Two ducted thrusters ride behind the tail of a 26 kg underwater vehicle. Your part joins them to the tail.

Datum: centre of the flat bulkhead at the tail's end, x aft, y sideways. The bulkhead lies at the bottom of a slot 32.4 mm high that is open aft and to both sides; the tail is 138 mm wide there. Bolts reach it from inside the tail, M5 at y = ±42, z = ±8.

Each thruster has a flat foot at y = ±89, centred at x = 210, with four M3 threads on a 19 mm square. Its axis lies at y = ±142; its duct has a radius of 50 mm and spans x = 187 to 229. Each gives 50 N, ahead or astern, also in opposition.

An acoustic pinger with an M10 stud, 30 mm long, stands upright on the centre line. A 5.5 mm cable follows each side. Weight in water must not change with depth, down to 100 m. Yearly need: 30.

With the thrusters opposed, the root carries 2 × 50 × 0.142 = 14 N m. Over bolts 84 mm apart that is about 85 N per bolt, which four brass M5 inserts in a solid root take.

At 30 a year a print in ASA needs no mould. It is filled solid, so no hollow can flood or shrink at depth. It is built flat, so the layers run along the arms and bending does not peel them.

The arms are 13 mm thick. They spread from 69 to 89 mm off the centre and grow from 32 to 40 mm in height. Thrust acts 59.5 mm outside an arm's middle: 3 N m, about 3 MPa across the foot's screw holes.

A root block 32 mm long, a 12 mm web and a 22 mm square cross bar tie the arms together, with 3 mm blends. The bar takes the pinger's stud in a 10.2 mm hole and leaves room for its nut. Two openings in the web let cable ties round the arms.

The part in CadQuery (millimetres):

```python
"""Fork."""

import cadquery as cq

HULL_R = 100
PORT_HOLE = 10.2  # for the pinger's M10 stud
FORK_X = 735
FORK_ROWS = [(0, 69, 16), (45, 71, 16), (90, 78, 17), (135, 86, 19), (180, 89, 20)]  # arm: station, flank, half height
FORK_LENGTH = 226
FORK_ARM = 13
FORK_ROOT = 32
FORK_WEB = 12
FORK_BLEND = 3  # where the web meets arms, root and cross bar
FORK_BAR_X, FORK_BAR, FORK_BAR_HALF = 138, 22, 11  # cross bar: middle, width, half height
FORK_SCREWS = [(y, z) for y in (-42, 42) for z in (-8, 8)]
FORK_HALF, FORK_FLANK = FORK_ROWS[0][2], FORK_ROWS[-1][1]
CABLE_TIE = (3.6, 1)  # wide, thick
CABLE_TIES = {"Front cable tie": (97, 79.3, 17.3, -7), "Rear cable tie": (153, 88, 19.7, 0)}  # station, the arm's flank and half height, the cable's height
THRUSTER_X = 922
PAD_X, PAD_SQUARE = 23, 19  # thruster foot: four M3 on a 19 square
CLEAR = {3: 3.4, 4: 4.5, 5: 5.5, 6: 6.6}


def fork_plan(start, end):
    """The fork seen from above between two stations, out to the middle of its arms."""
    middle = [(x, flank - FORK_ARM / 2) for x, flank, _ in FORK_ROWS]
    outline = [(x, -y) for x, y in middle] + middle[::-1]
    return (
        cq.Sketch()
        .polygon(outline + outline[:1])
        .push([((start + end) / 2, 0)])
        .rect(end - start, 2 * HULL_R, mode="i")
        .reset()
    )


PAD_SCREWS = [(PAD_X + a * PAD_SQUARE / 2, b * PAD_SQUARE / 2) for a in (-1, 1) for b in (-1, 1)]
FORK_INSIDE = FORK_FLANK - FORK_ARM

sections = []
for x, flank, half in FORK_ROWS:
    section = cq.Sketch().rect(FORK_ARM, 2 * half).vertices().fillet(5).reset().faces().val()
    plane = cq.Plane.named("YZ", (x, flank - FORK_ARM / 2, 0))
    sections.append(section.moved(cq.Location(plane)))
arm = cq.Solid.makeLoft([section.outerWire() for section in sections])
arm_end = cq.Solid.extrudeLinear(sections[-1], cq.Vector(FORK_LENGTH - FORK_ROWS[-1][0], 0, 0))
arms = cq.Workplane(obj=arm).union(cq.Workplane(obj=arm_end)).mirror("XZ", union=True)

root = (
    cq.Workplane("XY", origin=(0, 0, 1 - FORK_HALF))
    .placeSketch(fork_plan(0, FORK_ROOT))
    .extrude(2 * (FORK_HALF - 1))
)
web = (
    cq.Workplane("XY", origin=(0, 0, -FORK_WEB / 2))
    .placeSketch(fork_plan(FORK_ROOT, FORK_BAR_X))
    .extrude(FORK_WEB)
)
bar = (
    cq.Workplane("XY")
    .box(FORK_BAR, 2 * (FORK_INSIDE + 2), 2 * FORK_BAR_HALF)
    .edges("|Y")
    .fillet(FORK_BLEND / 2)
    .translate((FORK_BAR_X, 0, 0))
)
fork = (
    arms.union(root)
    .union(web)
    .union(bar)
    .faces("|Z")
    .filter(lambda face: abs(face.Center().z) < FORK_WEB / 2 + 1)
    .edges()
    .fillet(FORK_BLEND)
)

station_x, flank, *_ = CABLE_TIES["Front cable tie"]
fork = fork.cut(  # ways for the cable ties
    cq.Workplane("XY")
    .pushPoints([(station_x, side * (flank - FORK_ARM - 2)) for side in (-1, 1)])
    .box(CABLE_TIE[0] + 2, 5, 2 * FORK_WEB)
)
fork = fork.cut(cq.Workplane("YZ").pushPoints(FORK_SCREWS).circle(6 / 2).extrude(8))  # heat-set inserts M5
fork = fork.cut(cq.Workplane("YZ").pushPoints(FORK_SCREWS).circle(CLEAR[5] / 2).extrude(11))
fork = fork.cut(
    cq.Workplane("XY", origin=(FORK_BAR_X, 0, -FORK_BAR_HALF - 1))
    .circle(PORT_HOLE / 2)
    .extrude(2 * (FORK_BAR_HALF + 1))
)
fork = fork.cut(
    cq.Workplane("XZ", origin=(THRUSTER_X - FORK_X, HULL_R, 0))
    .pushPoints(PAD_SCREWS)
    .circle(CLEAR[3] / 2)
    .extrude(2 * HULL_R)
)

result = fork
```
